- Two right-angle pairs in a robot's wrist take the tool's drive round two corners at equal speed. One part is wanted for all four places.
- Datum: the apex of each pair, along the gear's own axis.
- Shaft: splined, 15 mm major diameter, module 0.5, 28 teeth. Its end is at 24 mm and has an M5 thread.
- Behind the gear, at 42 mm, lies the inner ring of a ball bearing (15 x 28 or 15 x 35 mm), or a shaft shoulder.
- In one place a 28 mm bore surrounds the gear's back from 40 mm on.
- The tightest chamber is 63 mm across.
- 34 N m peak, 1,805 rpm, grease.
- Hardened teeth can't be ground.
- 12,000 a year.

Equal speeds round a right angle mean equal gears on 45° cones, so one part can serve every place. With 18 teeth of module 3 it is 58 mm over the tips and clears the 63 mm chamber.

The face is 10 mm wide. At the mean radius of 23.5 mm, 34 N m puts 1.45 kN on the teeth, about 160 MPa at the root, which suits case-hardened 16MnCr5. The blank is turned, its spline broached and the teeth milled. Gaps 0.08 mm wide of nominal absorb the quench.

The hub is 26 mm, so it turns freely in the 28 mm bore. Its last millimetre steps down to 21 mm, which presses on the bearing's inner ring. In front, a flat seat at 23 mm stands 1 mm ahead of the shaft's end. A washer under the M5 screw then clamps the gear and doesn't bottom on the shaft.

The model, in build123d:

```python
"""Mitre gear."""

from collections import namedtuple
from math import acos, atan2, cos, hypot, pi, radians, sin, tan
from build123d import *

GRIP = 0.01
SPLINES = {15: (0.5, 6), 20: (0.8, 9), 30: (0.6, 8), 45: (1, 10)}
MITRE_SPLINE = (15, 12.5)
Bevel = namedtuple("Bevel", "module teeth mate face hub back")  # back: from the apex to the hub's end
MITRE = Bevel(3, 18, 18, 10, 26, 42)
BACKLASH = 0.16  # of every pair; it covers the quench. The shop has no gear grinder, so the hardened flanks are only polished


def spline_teeth(d):
    return round(d / SPLINES[d][0]) - 2


def spline_bore(d):
    """The minor diameter of a splined hub."""
    return d - 3 * SPLINES[d][0]


BEVEL_SEAT = 24


def up(z, turn=0):
    return Pos(0, 0, z) * Rot(0, 0, turn)


def blended(points):
    """A polygon of (x, y) or (x, y, corner radius)."""
    with BuildSketch() as sketch:
        with BuildLine():
            Polyline([point[:2] for point in points], close=True)
        make_face()
        for x, y, radius in (point for point in points if len(point) == 3):
            fillet(sketch.vertices().sort_by_distance((x, y, 0))[0], radius)
    return sketch.sketch


def cut(*tools):
    add(list(tools), mode=Mode.SUBTRACT)


def stairs(steps, way, start=0, chamfer=0.5):
    """(radius, z) along turned steps, with a lead-in on each edge; way is 1 outside and -1 in a bore."""
    points = []
    for k, (d, end) in enumerate(steps):
        r, broken = d / 2, d / 2 - way * chamfer
        first = d and (k == 0 or way * (d - steps[k - 1][0]) > 2 * chamfer)
        last = d and (k == len(steps) - 1 or way * (d - steps[k + 1][0]) > 2 * chamfer)
        points += [(broken, start), (r, start + chamfer)] if first else [(r, start)]
        points += [(r, end - chamfer), (broken, end)] if last else [(r, end)]
        start = end
    return points


def section(outer, inner):
    return Plane.XZ * blended(outer + inner[::-1])


def gap_angle(module, teeth, r, backlash):
    """Half the angle of a tooth gap of a 20 degree involute gear, at the radius r."""
    pitch = module * teeth / 2
    pressure = acos(min(pitch * cos(radians(20)) / r, 1))
    return (pi * module + backlash) / (4 * pitch) + tan(pressure) - pressure - tan(radians(20)) + radians(20)


def gap_flank(module, teeth, backlash=BACKLASH):
    """Half a tooth gap: (radius, angle from the gap's middle), from the root to past the tip."""
    pitch = module * teeth / 2
    base, root, tip = pitch * cos(radians(20)), pitch - 1.25 * module, pitch + 1.1 * module
    start = max(base, root + 0.2 * module)
    return [(r, gap_angle(module, teeth, r, backlash)) for r in (root, start, (start + tip) / 2, tip)]


def gap_face(flank, point):
    """A tooth gap, from a flank and the point that a radius and an angle stand for."""
    left, right = ([point(r, way * a) for r, a in flank] for way in (1, -1))
    lines = [(left[0], left[1]), (left[-1], right[-1]), (right[1], right[0]), (right[0], left[0])]
    return Face(Wire([Edge.make_three_point_arc(*left[1:]), Edge.make_three_point_arc(*right[1:]), *(Edge.make_line(*line) for line in lines)]))


def grooves(flank, count, start, end, phase):
    """Straight grooves of one profile, evenly spaced round z."""
    groove = Solid.extrude(gap_face(flank, lambda r, a: Vector(r * cos(a), r * sin(a), start)), (0, 0, end - start))
    return [up(0, 360 * (k + phase) / count) * groove for k in range(count)]


def hub_flank(d):
    """Half the room that a splined hub has for one tooth of its shaft."""
    module, teeth = SPLINES[d][0], spline_teeth(d)
    return [(r, pi / teeth - gap_angle(module, teeth, r, 0)) for r in (d / 2 - 2 * module, spline_bore(d) / 2, d / 2 - 0.75 * module, (d + GRIP) / 2)]


def hub_spline(d, start, end):
    return grooves(hub_flank(d), spline_teeth(d), start, end, 0)


def bevel_cone(gear):
    """Pitch angle, cone distance, and the small end's share of the large end."""
    distance = gear.module * hypot(gear.teeth, gear.mate) / 2
    return atan2(gear.teeth, gear.mate), distance, 1 - gear.face / distance


def on_back_cone(gear, height, share=1):
    """(radius, z) of a point so far above the pitch cone; the apex is the origin."""
    cone, distance, _ = bevel_cone(gear)
    return share * (distance * sin(cone) + height * cos(cone)), share * (distance * cos(cone) - height * sin(cone))


def bevel_flank(gear):
    """Half a gap at the large end, after Tredgold: (height above the pitch cone, half width)."""
    teeth = gear.teeth / cos(bevel_cone(gear)[0])
    return [(r * cos(a) - gear.module * teeth / 2, r * sin(a)) for r, a in gap_flank(gear.module, teeth)]


def bevel_gaps(gear):
    def end(share):
        return gap_face(bevel_flank(gear), lambda h, w: Vector(on_back_cone(gear, h)[0], w, on_back_cone(gear, h)[1]) * share).outer_wire()

    gap = Solid.make_loft([end(bevel_cone(gear)[2] - 0.03), end(1.03)], ruled=True)
    return [up(0, 360 * (k + 0.5) / gear.teeth) * gap for k in range(gear.teeth)]


def bevel_rim(gear):
    """A bevel gear's blank from the tip of the small end over the large end to the hub."""
    small, heel = bevel_cone(gear)[2], on_back_cone(gear, -2 * gear.module)
    return [on_back_cone(gear, gear.module, small), on_back_cone(gear, gear.module), heel, (gear.hub / 2, heel[1])]


def bevel_dish(gear, floor):
    """The hollow in front of the teeth, down to the face at z = floor."""
    small = bevel_cone(gear)[2]
    tip, root = on_back_cone(gear, gear.module, small), on_back_cone(gear, -1.4 * gear.module, small)
    if floor > root[1]:
        return [root, (root[0], floor)]
    return [(tip[0] + (root[0] - tip[0]) * (floor - tip[1]) / (root[1] - tip[1]), floor)]


MITRE_BLANK = ([*bevel_rim(MITRE), (MITRE.hub / 2, MITRE.back - 1), (10.5, MITRE.back - 1), (10.5, MITRE.back)],
               [*bevel_dish(MITRE, BEVEL_SEAT - 1), *stairs([(spline_bore(MITRE_SPLINE[0]), MITRE.back)], -1, BEVEL_SEAT - 1)])


def bevel_gear(gear, blank, *features):
    with BuildPart() as part:
        revolve(section(*blank), Axis.Z)
        cut(*bevel_gaps(gear))
        cut(*features)
    return part.part


result = bevel_gear(MITRE, MITRE_BLANK, *hub_spline(MITRE_SPLINE[0], 0, MITRE.back))
```
